This box in a robot's tray holds a medicine pot 70 mm across, 70 mm high and 2 kg, under a locked lid. Heights count from the plate below, places from a point midway across the lid and 69.8 mm behind its front wall. The lid is 101.6 x 126.3 mm; its flange stands out by 6 mm, except at the hinge, with its underside at 95.5. The lid's top lies at 98; two notches 5.5 wide, 43 to each side, run from 49 behind to its rear edge. It turns 100 degrees on a 4 mm pin 50 behind, at 88. A 5 mm bolt enters from the inner side, 48 ahead, at 88. The lid's sealing rib ends at 81.4 and squeezes a 4 mm gasket, 6.5 wide, to 2.4. A 1 mm spring leg reaches down to 74, 10 inward and 53.5 behind. The plate has M4 threads 41 ahead and 19 behind, and a hole for a 9 mm hose 20 outward and 60 behind. The tray's cover squeezes a 3 mm foam strip on the rim to 2.2; its underside dips from 117 over the inner wall to 98 at 12 outward, and rises to 112 over the outer wall. Drinks get spilt; a hand may lean on the lid with 150 N. 300 a year.

The gasket fixes the main level: 81.4 less 2.4 puts its ledge at 79 mm. Below the ledge lies the compartment, 82 x 99 mm at its mouth; above it the lid's well, 104 x 142, and a shelf 0.5 mm under the flange. One injection moulding in PC-ABS, 2.5 mm thick, makes all three steps, which widen upward and so leave the tool.

The ledge is 11 mm wide on three sides and 32 at the hinge, so pin, bolt and spring lie outside the seal. A spill in the well runs out through a 4 mm spout in the ledge. The spring's leg stands in a blind socket, which lets no water through. Two ribs on the rear wall stop the open lid.

At the hinge the lid has no flange, so there its pin bears on the well's side walls. With a hand midway between hinge and front, the pin takes half of the 150 N, 37.5 N at each end. A load on the edge of a ledge bends its root with about 0.51 N mm per mm for each newton: 19 N mm per mm, or 6 × 19 / 2.5² = 18 MPa, a third of the 55 or so at which PC-ABS yields. A hand right over the hinge doubles that to about 37 MPa, and is to be tested. At one end of the hinge it can put nearly all 150 N on that end of the pin: up to 73 MPa, past yield, so the ledge as drawn misses this need. It must get a rib underneath, 1.5 mm thick and 30 deep, from each rear corner of the compartment to the side wall below the pin. With the load 17 mm out, that rib alone bears 6 × 150 × 17 / (1.5 × 30²) = 11 MPa; the test is to include this place. Pin and bolt holes are drilled afterwards, which saves slides.

CAD program (CadQuery, mm):

```python
"""Medicine box, in the robot's axes: x outward, y to the rear, z up from the floor.

The brief's point lies at x 224, y -157, and the top of its plate at z 794.
"""

import math
import cadquery as cq

WALL = 3  # formed and moulded covers
SEAM = 0.5  # the gap under the lid's flange
BOND = 0.1  # glue line
DRAFT = 1
TOP_Y = [-240, -197, -150, -112, -60, 0, 40, 85, 125]
TOP = [(-300, 907, 911, 901, 881, 867, 877, 893, 911, 916), (-204, 912, 900, 856, 825, 846, 871, 891, 912, 917),
       (-115, 921, 918, 897, 868, 855, 871, 891, 912, 917), (-40, *[921] * 9), (140, *[921] * 9), (190, *[904] * 9),
       (236, *[895] * 9), (266, *[901] * 9), (300, *[916] * 9)]  # x, then the height at each TOP_Y
RIM_GAP = 2.2
BOX_AT, BOX_W, BOX_L, BOX_R = (224, -157), 104, 142, 8  # the well that the lid lies in
LEDGE_Z, LEDGE_W, LEDGE_REAR = 873, 11, 32
BOX_WALL = 2.5
LID_TOP = 892
LID_OPEN = 100
LID_STOP_X = 43
LID_SPRING_X = 10
LID_LAP = 6
LID_WIRE = 1
LID_COIL_D = 7
LEG_SOCKET_D = 1.8
LEG_SOCKET_L = 5.5
DRAIN_AT = (20, 60)
DRAIN_BORE = 4
DRAIN_D = 6.5
DRAIN_L = 10
LID_AXIS, LID_PIN_D = (50, 882), 4  # y from the middle of the box
BOLT_Y = -48
BOLT_HOLE = 6.2
CLEAR = {3: 3.4, 4: 4.5, 5: 5.5, 6: 6.6, 8: 9}
TRAY_PLATE_Z = 786
TRAY_PLATE_T = 8


def cos(degrees):
    return math.cos(math.radians(degrees))


def tan(degrees):
    return math.tan(math.radians(degrees))


def blend(places, values, at):
    """The value at a place, on a smooth curve through the given ones that never overshoots them."""
    at = min(max(at, places[0]), places[-1])
    rates = [(v - u) / (b - a) for a, b, u, v in zip(places, places[1:], values, values[1:])]
    slopes = [0, *(2 * p * q / (p + q) if p * q > 0 else 0 for p, q in zip(rates, rates[1:])), 0]
    k = max(i for i, place in enumerate(places[:-1]) if place <= at)
    step = places[k + 1] - places[k]
    t = (at - places[k]) / step
    return ((1 + 2 * t) * values[k] + t * step * slopes[k]) * (1 - t) ** 2 + ((3 - 2 * t) * values[k + 1] + (t - 1) * step * slopes[k + 1]) * t * t


def rod(d, start, way, length):
    return cq.Solid.makeCylinder(d / 2, length, cq.Vector(*start), cq.Vector(*way))


def turned(profile, at):
    """A body of revolution through corners (r, z), about the vertical at a point (x, y)."""
    return cq.Workplane("XZ", origin=(*at, 0)).polyline(profile).close().revolve(360, (0, 0), (0, 1))


def pad(length, width, radius, z, height, draft=0, at=(0, 0)):
    """A rounded block that stands on z and narrows by draft; a negative height hangs from z."""
    sections = [
        cq.Sketch().rect(length - 2 * less, width - 2 * less).vertices().fillet(radius - less).moved(cq.Location(cq.Vector(*at, level)))
        for level, less in ((z, 0), (z + height, abs(height) * tan(draft)))
    ]
    return cq.Workplane("XY").placeSketch(*sections).loft(ruled=True)


def top_height(x, y):
    return blend([row[0] for row in TOP], [blend(TOP_Y, row[1:], y) for row in TOP], x)


def top_surface():
    points = [[cq.Vector(x, y, top_height(x, y)) for y in range(-345, 256, 25)] for x in range(-375, 376, 15)]
    return cq.Face.makeSplineApprox(points, tol=0.1, minDeg=3)


def under_top(depth):
    """All that lies more than depth below the tray's top."""
    return cq.Solid.extrudeLinear(top_surface().moved(cq.Location(cq.Vector(0, 0, -depth))), cq.Vector(0, 0, -250))


UP = (0, 0, 1)
ACROSS = (1, 0, 0)
TRAY_PLATE_TOP = TRAY_PLATE_Z + TRAY_PLATE_T
BOX_SCREWS = [(BOX_AT[0], BOX_AT[1] + y) for y in (-41, 19)]
DRAIN, LATCH_Y = (BOX_AT[0] + DRAIN_AT[0], BOX_AT[1] + DRAIN_AT[1]), BOX_AT[1] + BOLT_Y
MOUTH, MOUTH_AT = (BOX_W - 2 * LEDGE_W, BOX_L - LEDGE_W - LEDGE_REAR), (BOX_AT[0], BOX_AT[1] - (LEDGE_REAR - LEDGE_W) / 2)
LID_Y = BOX_AT[1] + LID_AXIS[0]
SHELF_Z, BOX_RIM = LID_TOP - BOX_WALL - SEAM, 1.1 * WALL + RIM_GAP


def on_mouth(grow, z, height, draft):
    """A block on the plan of the compartment, grown all round."""
    return pad(MOUTH[0] + 2 * grow, MOUTH[1] + 2 * grow, BOX_R + grow, z, height, draft, MOUTH_AT)


def on_well(grow, z, height, draft):
    """A block on the plan of the lid's well, grown all round."""
    return pad(BOX_W + 2 * grow, BOX_L + 2 * grow, BOX_R + grow, z, height, draft, BOX_AT)


def box_form(inset):
    """The medicine box: a compartment, above its ledge the well of the lid, and above that a shelf under the lid's flange."""
    grow = BOX_WALL - inset
    return (
        on_well(LID_LAP + grow, SHELF_Z - grow, 45, -0.6)
        .union(on_well(grow, LEDGE_Z - grow, SHELF_Z + 1 - LEDGE_Z + grow, -0.6))
        .union(on_mouth(grow, LEDGE_Z + 1, TRAY_PLATE_TOP + inset - LEDGE_Z - 1, DRAFT))
    )


def box_shell():
    return box_form(0).cut(box_form(BOX_WALL))


def lid_stop(x):
    """A rib on the rear wall of the well, against which the open lid leans."""
    lean, wall = LID_OPEN - 90, BOX_AT[1] + BOX_L / 2 + 1
    sections = []
    for z, thickness in ((LEDGE_Z - 1, 2.6), (LEDGE_Z + 40, 1.7)):
        face = LID_Y + (LID_TOP - LID_AXIS[1]) / cos(lean) + (z - LID_AXIS[1]) * tan(lean)
        middle = cq.Vector(BOX_AT[0] + x, (wall + face) / 2, z)
        sections.append(cq.Sketch().rect(thickness, wall - face).moved(cq.Location(middle)))
    return cq.Workplane("XY").placeSketch(*sections).loft(ruled=True)


def hinge_and_bolt_holes(half, pin):
    """Diameter, mouth and direction of the holes in two side walls; each mouth lies 1 outside its wall."""
    x = half + 1
    return [*[(pin, (BOX_AT[0] + s * x, LID_Y, LID_AXIS[1]), (-s, 0, 0)) for s in (-1, 1)], (BOLT_HOLE, (BOX_AT[0] - x, LATCH_Y, LID_AXIS[1]), ACROSS)]


BOX_HOLES = hinge_and_bolt_holes(BOX_W / 2 + BOX_WALL, LID_PIN_D + BOND)
HOLE_DEPTH = BOX_WALL + 1.3
FIXED_LEG = (BOX_AT[0] - LID_SPRING_X, LID_Y + LID_COIL_D / 2)
LEG_SOCKET = (FIXED_LEG[0], FIXED_LEG[1] - (LEG_SOCKET_D - LID_WIRE) / 2)


def box_blank():
    """A spout in the ledge drains the well, outside the gasket. A blind socket behind the hinge holds the fixed leg of the lid's spring."""
    under, floor = LEDGE_Z - BOX_WALL, LEDGE_Z - LEG_SOCKET_L
    box = (
        box_shell()
        .union(lid_stop(-LID_STOP_X))
        .union(lid_stop(LID_STOP_X))
        .intersect(cq.Workplane(obj=under_top(BOX_RIM)))
        .union(turned([(0, under - DRAIN_L), (DRAIN_D / 2, under - DRAIN_L), (DRAIN_D / 2 + 0.2, under), (0, under)], DRAIN))
        .cut(turned([(0, under - DRAIN_L), (DRAIN_BORE / 2 + 0.15, under - DRAIN_L), (DRAIN_BORE / 2, LEDGE_Z), (0, LEDGE_Z)], DRAIN))
        .union(turned([(0, floor - 1.5), (2.6, floor - 1.5), (2.7, under), (0, under)], LEG_SOCKET))
        .cut(cq.Workplane(obj=rod(LEG_SOCKET_D, (*LEG_SOCKET, floor), UP, LEG_SOCKET_L)))
    )
    for p in BOX_SCREWS:
        box = box.cut(cq.Workplane(obj=rod(CLEAR[4], (*p, TRAY_PLATE_TOP), UP, BOX_WALL)))
    return box


box = box_blank()
for d, at, way in BOX_HOLES:
    box = box.cut(cq.Workplane(obj=rod(d, at, way, HOLE_DEPTH)))

result = box
```
